Coloured lamps under the arms show a toy quadcopter's flyer which way it points, and each needs a clear window that also locates the lamp. The window drops from above into a slot of 10.2 x 6.2 mm with round ends, its long side along the arm, and rests on a face at z = 0; the arm's underside there lies about 3 mm lower and slopes by 6.5°. The lamp points down with its flange between z = 2.7 and 3.7: body 3 mm, flange 3.8 with a flat 1.52 from the axis on the cathode's side, leads 2.54 apart that must lie across the arm so that a finger of the upper shell can reach between them, to 0.1 mm above the flange. The yearly need is 400,000.

Light must pass and the lamp must not be wired backwards, so one clear polycarbonate moulding is to do both. Outside it is a shallow cup, 10 x 6 mm, with 1 mm walls and a floor that follows the arm's slope. A flange 0.8 mm wide and 1 mm thick rests on the seat and stops it from falling through.

Inside stands a tube with a 3.1 mm bore that ends at z = 2.7, under the lamp's flange, and holds the lamp upright. Beside it a key rises 0.9 mm further, 1.62 mm from the axis. Only the flat of the flange fits past it, so the lamp goes into the window one way round, with its leads across the arm.

The window must also go into the arm one way round. With a plain flange, window and slot are alike end for end, and the window also drops in turned by 180°: the cathode then changes sides, and the floor slopes the wrong way and lies 1.1 mm too low at its outer end. So the flange has a notch 1.8 mm wide and 0.8 mm deep at the end toward the toy's middle. The notch alone stops nothing: the lower shell's designer is asked for a rib on the seat that stands in it, 1.5 mm wide, 1 mm high and 0.9 mm long from the slot's edge toward the toy's middle. A turned window lands on that rib, which keeps its end 1 mm off the seat.

There is no glue or clip: the shell's finger keeps lamp and lens down. All hollows open upward, so a plain two-part mould makes it.

CAD program (build123d, mm):

```python
"""Lamp lens. Heights count from the ground under the toy: the seat, z = 0 in the brief, is at LENS_SEAT. x runs outward along the arm."""

import math
from build123d import *

SEAM = 75  # where the shells meet, above the floor
LENS_L = 10
LENS_W = 6
LENS_WALL = 1
LENS_SEAT, LENS_BOTTOM, LENS_TILT, LAMP_SEAT = 67.5, 64.3, 6.5, 70.2
LAMP_D = 3
LAMP_FLANGE = 1
LAMP_PLAY = 0.1


def slope(degrees):
    return math.tan(math.radians(degrees))


def pin(radius, start, end, draft=0.5):
    """A round pin along z that has its radius at its end, and widens toward its start."""
    root = radius + abs(end - start) * slope(draft)
    plane = Plane((0, 0, start), z_dir=(0, 0, end - start))
    return Solid.make_cone(root, radius, abs(end - start), plane) if draft else Solid.make_cylinder(radius, abs(end - start), plane)


def block(xs, ys, start, end, draft=0.5):
    """A rib or block along z that spans xs and ys at its end, and widens toward its start."""
    grow = abs(end - start) * slope(draft)
    (x0, x1), (y0, y1) = sorted(xs), sorted(ys)
    return Solid.make_loft([Wire.make_polygon([(x0 - g, y0 - g, z), (x1 + g, y0 - g, z), (x1 + g, y1 + g, z), (x0 - g, y1 + g, z)]) for z, g in ((start, grow), (end, 0))], ruled=True)


def teardrop(z, x0, r0, x1, r1):
    """The outline round two circles on the x axis, at height z."""
    sin = (r0 - r1) / (x1 - x0)
    cos = math.sqrt(1 - sin * sin)
    a, b = [[Vector(x + r * sin, side * r * cos, z) for side in (1, -1)] for x, r in ((x0, r0), (x1, r1))]
    return Wire([Edge.make_three_point_arc(a[0], (x0 - r0, 0, z), a[1]), Edge.make_line(a[1], b[1]), Edge.make_three_point_arc(b[1], (x1 + r1, 0, z), b[0]), Edge.make_line(b[0], a[0])])


def lens_slot(grow, z0, z1):
    """The lens's outline, grown all round at its seat; it widens upward."""
    outline = lambda z, r: teardrop(z, (LENS_W - LENS_L) / 2, r, (LENS_L - LENS_W) / 2, r)
    return Solid.make_loft([outline(z, LENS_W / 2 + grow + (z - LENS_SEAT) * slope(0.6)) for z in (z0, z1)], ruled=True)


def cup(grow, floor, top):
    with BuildPart() as part:
        add(lens_slot(grow, floor - 3, top))
        split(bisect_by=Plane((0, 0, floor), z_dir=(-slope(LENS_TILT), 0, 1)))
    return part.part

with BuildPart() as lens:
    add(lens_slot(0.8, LENS_SEAT, LENS_SEAT + LENS_WALL))
    # A notch toward the toy's middle, for the rib on the shell's seat; the cup, added next, fills it up to its own wall
    add(block((-LENS_L, 0), (-0.9, 0.9), LENS_SEAT - 0.1, LENS_SEAT + LENS_WALL + 0.1), mode=Mode.SUBTRACT)
    add(cup(0, LENS_BOTTOM, LENS_SEAT + LENS_WALL))
    add(cup(-LENS_WALL - 0.03, LENS_BOTTOM + LENS_WALL, SEAM), mode=Mode.SUBTRACT)
    add(pin(LAMP_D / 2 + LAMP_PLAY + LENS_WALL, LENS_BOTTOM + 0.7, LAMP_SEAT))
    key = LAMP_D / 2 + LAMP_PLAY + 0.02  # against the cathode flat of a T-1 lamp, whose leads then stand on both sides of the upper shell's finger
    add(block((-1.1, 1.1), (-key, -key - LENS_WALL - 0.1), LENS_BOTTOM + 0.9, LAMP_SEAT + LAMP_FLANGE - 0.1))
    add(pin((LAMP_D + LAMP_PLAY) / 2, LAMP_SEAT, LENS_BOTTOM + 1.3), mode=Mode.SUBTRACT)

result = lens.part
```
